Nine infrared sensors sit behind the curved nose cover of a robot vacuum cleaner, and one part must hold them all. Each is 9 wide, 7 deep and 22 mm high, with lenses in front and its lead at the lower end. Eight measure distance through lenses 6 mm wide. The middle one is the dock receiver; its window is 7 mm wide and reaches from 10 to 18 mm below the sensor's top. Lenses and window stand 1.4 mm proud.

Datum: body axis and the underside of the cover's flange, against which this part is screwed from below. The 2.6 mm screws are at radius 127.5 mm, 13.5° and 75.25° each side of the nose. Sensors stand at 0°, ±7.5°, ±19°, ±43° and ±85°, with their backs near radius 125. The beams of the ±7.5° pair should cross about 100 mm ahead of the nose, which is at radius 140. The cover's inner face is at radius 135.

Two chassis pillars, about 11 mm thick, rise to 8.8 mm below the datum at radius 118.5, ±30.6°. The robot bumps into furniture at 0.3 m/s. Sensors go in by hand, without tools. Yearly need: 200,000.

Nine holders in one ABS moulding fix every viewing angle in the tool, so nobody adjusts a sensor. A curved flange, 2 mm thick and spanning 87° each side, is clamped against the cover by the four screws.

From it hang nine channels, 14 mm long, with 0.2 mm of play at each side of the sensor at the mouth, which tapers to 0.05 mm at the flange. Lips at the front leave the eight distance sensors' lenses and the dock receiver's window free: their gap is 7.6 mm at the mouth in all nine channels. It tapers too, so with a gap of 7 mm the 7 mm window would bind by about 0.03 mm at each side. The lips still cover 0.7 mm of the sensor's front at each side. Behind each sensor a tongue runs on past the channel and snaps over the lower end, with 0.25 mm to spare so that it always clicks. It is 1.2 mm thick and free for 8 mm; bending 0.5 mm strains it by 1.5 × 1.2 × 0.5 / 8² = 1.4 %. Openings in the flange let mould pins form the barbs without slides.

The ±7.5° channels are turned 15.5° inward, so that their beams cross, and stand 1.3 mm further back. Back walls join neighbouring channels, but are left out between 19° and 43°, where the pillars stand.

CAD program (CadQuery, mm):

```python
"""Sensor carrier, drawn upside down: z = 0 is the robot's top and z runs toward the floor.
The datum, the underside of the cover's flange, is at z = 11.2; the nose points to -y."""

import math
import cadquery as cq

FINE = 0.6
SNAP_ROOM = 0.25  # between a sensor's lower end and the barb that holds it
BAND_TOP = 9.2
FLANGE_R, BAND_SCREW_R, BAND_SCREWS = 123.2, 127.5, (-14.75, -76.5, -103.5, -165.25)
SENSOR_ANGLES, SENSOR_R = [-90 + a for a in (-85, -43, -19, -7.5, 0, 7.5, 19, 43, 85)], 125.4
SENSOR_TOE, SENSOR_BACK = 15.5, 1.3  # the two beside the dock receiver are turned inward: their beams cross 100 ahead of the nose
SENSOR_W, SENSOR_T, SENSOR_L, CARRIER_Z = 9, 7, 22, BAND_TOP + 4


def polar(radius, angle):
    return radius * math.cos(math.radians(angle)), radius * math.sin(math.radians(angle))


def block(x0, x1, half_width, z0, z1, draft):
    """A rectangle extruded from z0 to z1; it narrows toward z1 by the draft."""
    if draft < 0:  # drawn from its wide end
        grow = abs(z1 - z0) * math.tan(math.radians(-draft))
        x0, x1, half_width = x0 - grow, x1 + grow, half_width + grow
        z0, z1 = z1, z0
    plane = cq.Plane(origin=((x0 + x1) / 2, 0, z0), xDir=(1, 0, 0), normal=(0, 0, z1 - z0))
    return cq.Workplane(plane).rect(x1 - x0, 2 * half_width).extrude(abs(z1 - z0), taper=abs(draft))


SENSOR_TOES = [0, 0, 0, 1, 0, -1, 0, 0, 0]
SENSORS = [
    cq.Location((*polar(SENSOR_R - SENSOR_BACK * abs(toe), angle), CARRIER_Z), (0, 0, 1), angle + SENSOR_TOE * toe)
    for angle, toe in zip(SENSOR_ANGLES, SENSOR_TOES)
]
SENSOR_WALL = 14


def back_wall(start, end):
    """An upright arc with draft on all its sides, wide at the flange."""
    bottom, top = CARRIER_Z - 1, CARRIER_Z + SENSOR_WALL
    inner, outer = FLANGE_R + 0.4, SENSOR_R - 0.6
    grow = (top - bottom) * math.tan(math.radians(FINE))
    wall = (
        cq.Workplane("XZ")
        .polyline([(inner - grow, bottom), (outer + grow, bottom), (outer, top), (inner, top)])
        .close()
        .revolve(end - start + 2, (0, 0), (0, 1))
        .rotate((0, 0, 0), (0, 0, 1), start - 1)
    )
    # the sloping ends
    trim = (
        cq.Workplane("YZ", origin=(FLANGE_R - 3, 0, 0))
        .polyline([(0, top), (grow, bottom), (5, bottom), (5, top)])
        .close()
        .extrude(10)
    )
    wall = wall.cut(trim.rotate((0, 0, 0), (0, 0, 1), end))
    return wall.cut(trim.mirror("XZ").rotate((0, 0, 0), (0, 0, 1), start))


half, front = SENSOR_W / 2 + 0.2, SENSOR_T + 0.2

# a channel with two lips, and a tongue that snaps over the sensor's end
barb = (
    cq.Workplane("XZ")
    .polyline([(-0.6, SENSOR_L), (0.5, SENSOR_L), (0.5, SENSOR_L + SNAP_ROOM + 0.45), (-0.6, SENSOR_L + 2.4)])
    .close()
    .extrude(1.9, both=True)
)
holder = (
    block(-1.5, front + 1, half + 1.1, SENSOR_WALL, -2, -FINE)
    .cut(block(-0.2, front, half, SENSOR_WALL, 0, FINE))
    .cut(block(0, front + 2, half - 0.9, SENSOR_WALL, 0, FINE))  # the lips' gap of 7.6 clears the dock receiver's window
    .union(block(-1.5, -0.15, 2.1, SENSOR_WALL, SENSOR_L + 2.4, FINE))
    .union(barb)
)

# the room for each sensor, and the steel that forms the barb over it
room = cq.Workplane("XY", origin=(-1, 0, -1)).box(
    front + 1, 2 * half + 1, SENSOR_WALL + 1, centered=(False, True, False)
)
window = block(-0.2, 3, 2.2, SENSOR_L + SNAP_ROOM, -2.5, -FINE)

flange_outer = SENSOR_R + SENSOR_T - 0.6
carrier = (
    cq.Workplane("XZ")
    .polyline([
        (FLANGE_R, CARRIER_Z - 2),
        (flange_outer, CARRIER_Z - 2),
        (flange_outer, CARRIER_Z),
        (FLANGE_R, CARRIER_Z),
    ])
    .close()
    .revolve(SENSOR_ANGLES[-1] - SENSOR_ANGLES[0] + 4, (0, 0), (0, 1))
    .rotate((0, 0, 0), (0, 0, 1), SENSOR_ANGLES[0] - 2)
)
for first, last in ((0, 1), (2, 6), (7, 8)):  # back walls; the front screw towers stand between them
    carrier = carrier.union(back_wall(SENSOR_ANGLES[first], SENSOR_ANGLES[last]))
for place in SENSORS:
    carrier = carrier.cut(cq.Workplane(obj=room.val().moved(place)))
for place in SENSORS:
    carrier = carrier.union(cq.Workplane(obj=holder.val().moved(place)))
for place in SENSORS:
    carrier = carrier.cut(cq.Workplane(obj=window.val().moved(place)))
carrier = carrier.cut(
    cq.Workplane("XY", origin=(0, 0, CARRIER_Z - 2))
    .pushPoints([polar(BAND_SCREW_R, angle) for angle in BAND_SCREWS])
    .circle(2.9 / 2)
    .extrude(2)
)

result = carrier
```
